A drip pole stands in a clamp at the side of a patient table. It has two telescoping members, and this is the lower one. Heights are from the floor of the clamp's hole.

- Clamp: blind hole, 20.5 mm diameter, 50 mm deep, with a side screw that presses on the pole.
- Upper member: a 14 mm rod, 649 mm long. At full height its top must reach at least 850 mm with at least 140 mm still inside.
- A collar with a 20.1 mm bore sits over this part's upper end and locks the rod.
- Someone may lean on the pole's top with 50 N.
- Blood, saline and disinfectant.
- 200 a year.

The fluids call for stainless steel, and both neighbours call for a round bar with a bore. So it is 304 tube, sawn to length and passivated, with nothing else to machine.

The outside is 20 mm, to fit clamp and collar. The bore is 15 mm, which lets the 14 mm rod slide freely and leaves a 2.5 mm wall under the clamp's screw.

The length is 394 mm. With 150 mm of rod inside, the top stands at 394 + 499 = 893 mm. Pushed down to the hole's floor, it stands at 649 mm.

At the clamp's mouth, 50 N x 843 mm = 42 N m acts on 537 mm³, or 78 MPa, well under the yield of 304.

The part in CadQuery (millimetres):

```python
"""Pole tube. Heights here are from the room's floor; the floor of the clamp's hole, where the tube stands, is at z = 922."""

import cadquery as cq

POLE_COLLAR_Z = 1316
POLE_D = 20
POLE_ROD = 14
CLAMP_Z = (912, 972)

POLE_FOOT = CLAMP_Z[0] + 10

result = (
    cq.Workplane("XY", origin=(0, 0, POLE_FOOT))
    .circle(POLE_D / 2)
    .circle((POLE_ROD + 1) / 2)
    .extrude(POLE_COLLAR_Z - POLE_FOOT)
)
```
